Each half of a folding mop sponge hangs under one of these carriers. The datum is its hinge axis, a 4 mm pin between cheeks 41 mm apart. A link 22 mm wide drives it through a second 4 mm pin, 57 mm out and 5 mm above the datum, and leans up to 35 degrees towards the hinge.

The sponge's plate lies 5.5 to 8 mm below the datum, 46.8 mm wide and from 13 to 115.4 mm out. It slides in by 6 mm from either direction. Its four hooks, 31 and 83 mm out, reach 9.5 mm to each side. Its latch, 6 x 11.6 mm, rises 1.2 mm at 110 mm, with a thumb button on top. The carrier must end within 124 mm. It turns 88 degrees and presses the sponge with up to 14 N m, in water. 400,000 a year.

Pressing the sponge with 14 N m makes this a beam held at its middle. Spread evenly, the sponge pushes with about 230 N, which bends the wing by 4.1 N m at the link pin. I mould it in ABS as a 2.5 mm deck, 51 mm wide, with two unbroken ribs 2.8 mm thick and 8.5 mm high. That section's modulus is about 170 mm³, so the stress is 24 N/mm², against a yield of at least 40.

The ribs stand just outside the link and thicken into lugs for its pin. The pin is snug there, in 4.1 mm holes, while the hinge holes are 4.3 mm so that the wing turns on its pin.

Below, a shallow rim locates the plate. The keyholes are open at both ends, so the same wing serves on either side, whichever way the plate slides. A window takes the latch, with a slot that lets the button slide through. Side pins in the mould core the cross holes.

CAD program (CadQuery, mm):

```python
"""Wing."""

import cadquery as cq

DRAFT = 1
WALL = 2.5
PLAY = 0.3
PIN_SNUG = 4.1
PIN_FREE = 4.3
SPONGE_H = 35
HINGE_Z = 43
KNUCKLE_R = 5.5
WING_L, WING_W, NOTCH, RIM = 123.5, 51, 7, 1.8
SPONGE_TOP, DECK = SPONGE_H - HINGE_Z, WALL - KNUCKLE_R
RIB_T, CROSS_T, GUSSET_Y = 2.8, 1.8, 16
LUG_X, LUG_Z, LUG_W, LUG_H, LUG_T = 57, 5, 28, 14.5, 3.5
CROSS_RIBS = [LUG_X + x for x in (-36.5, -15, 15, 36.5)]
SHIFT = 6
HOOKS = (LUG_X - 26, LUG_X + 26)
HOOK_L, HOOK_Y, TOE, HOOK_PLAY = 5.5, 6.5, 3, 0.2
TONGUE_W = 12
BUTTON_X = 110
BUTTON_L = 6
BUTTON_W = 3.5
CHEEK_T = 5
LINK_LOW = 22
RIB_Y, LUG_Y = LINK_LOW / 2 + PLAY + RIB_T / 2, LINK_LOW / 2 + PLAY + LUG_T / 2


def pad(x, y, z, length, width, height):
    """A drafted bar that stands at (x, y, z)."""
    return cq.Workplane("XY", origin=(x, y, z)).rect(length, width).extrude(height, taper=DRAFT)


def flank():
    """The XZ workplane at the wing's +y side; extrude by WING_W to span the wing."""
    return cq.Workplane("XZ", origin=(0, WING_W / 2, 0))


def deck():
    """The workplane on top of the wing's plate."""
    return cq.Workplane("XY", origin=(0, 0, DECK))


def wing_recess():
    """The shallow tray under a wing, in which its backing plate lies."""
    return pad(WING_L / 2 - RIM - 5, 0, SPONGE_TOP, WING_L + 10, WING_W - 2 * RIM, -KNUCKLE_R - SPONGE_TOP)


tall, inner = LUG_H + 1, WING_W / 2 - CHEEK_T - PLAY

knuckle_profile = (
    flank()
    .moveTo(-6, -6)
    .lineTo(6, -6)
    .lineTo(6, KNUCKLE_R - 6)
    .threePointArc((0, KNUCKLE_R), (-6, KNUCKLE_R - 6))
    .close()
    .extrude(WING_W)
)
knuckle = (
    pad(0, inner - 6, -KNUCKLE_R, 2 * KNUCKLE_R, 12, 2 * KNUCKLE_R)
    .union(pad(0, 6 - inner, -KNUCKLE_R, 2 * KNUCKLE_R, 12, 2 * KNUCKLE_R))
    .intersect(knuckle_profile)
)

rib_profile = (
    flank()
    .polyline([(1, DECK), (WING_L - 4, DECK), (CROSS_RIBS[-1] + 4, KNUCKLE_R), (1, KNUCKLE_R)])
    .close()
    .extrude(WING_W)
    .edges(cq.selectors.NearestToPointSelector((CROSS_RIBS[-1] + 4, 0, KNUCKLE_R)))
    .fillet(40)
)
gusset_profile = (
    cq.Workplane("YZ")
    .polyline([
        (GUSSET_Y + 2.5, DECK),
        (GUSSET_Y, KNUCKLE_R + 0.5),
        (-GUSSET_Y, KNUCKLE_R + 0.5),
        (-GUSSET_Y - 2.5, DECK),
    ])
    .close()
    .extrude(WING_L)
)
ribs = pad(WING_L / 2, RIB_Y, DECK, WING_L, RIB_T, tall).union(
    pad(WING_L / 2, -RIB_Y, DECK, WING_L, RIB_T, tall)
)
for x in CROSS_RIBS:
    ribs = ribs.union(pad(x, 0, DECK, CROSS_T, 40, tall))
ribs = ribs.intersect(rib_profile).intersect(gusset_profile)

lug_half = (LUG_W + 1.4) / 2
lug_profile = (
    flank()
    .moveTo(LUG_X + lug_half, DECK)
    .threePointArc((LUG_X, DECK + LUG_H), (LUG_X - lug_half, DECK))
    .close()
    .extrude(WING_W)
)
lugs = (
    pad(LUG_X, LUG_Y, DECK, 40, LUG_T, tall)
    .union(pad(LUG_X, -LUG_Y, DECK, 40, LUG_T, tall))
    .intersect(lug_profile)
)

plate = cq.Sketch().rect(WING_L - NOTCH, WING_W).vertices(">X").fillet(3)
wing = (
    cq.Workplane("XY", origin=((NOTCH + WING_L) / 2, 0, SPONGE_TOP + PLAY))
    .placeSketch(plate)
    .extrude(DECK - SPONGE_TOP - PLAY, taper=DRAFT)
    .union(pad(NOTCH / 2 + 1, 0, -KNUCKLE_R, NOTCH + 2, 2 * inner - 1, WALL))
    .union(knuckle)
    .union(ribs)
    .union(lugs)
    .cut(wing_recess())
)

# keyholes for the hooks, open at both ends, and the latch's window
keyholes = (
    deck()
    .pushPoints([(x, 0) for x in HOOKS])
    .rect(2 * SHIFT, 2 * (HOOK_Y + PLAY))
    .extrude(-WALL)
)
keyhole_ends = (
    deck()
    .pushPoints([(x + shift, 0) for x in HOOKS for shift in (-SHIFT, SHIFT)])
    .rect(HOOK_L + 2 * PLAY, 2 * (HOOK_Y + TOE + PLAY))
    .extrude(-WALL)
    .edges("|Z")
    .fillet(0.6)
)
window = (
    deck()
    .center(BUTTON_X, 0)
    .rect(BUTTON_L + 2 * HOOK_PLAY, TONGUE_W + 2 * PLAY)
    .extrude(-WALL)
)
button_slot = (
    deck()
    .center(BUTTON_X, 0)
    .rect(BUTTON_L + 2 * (SHIFT + HOOK_PLAY), BUTTON_W + 2 * PLAY)
    .extrude(-WALL)
    .edges("|Z")
    .fillet(0.6)
)
wing = wing.cut(keyholes).cut(keyhole_ends).cut(window).cut(button_slot)

wing = wing.cut(flank().circle(PIN_FREE / 2).extrude(WING_W))
wing = wing.cut(flank().center(LUG_X, LUG_Z).circle(PIN_SNUG / 2).extrude(WING_W))

result = wing
```
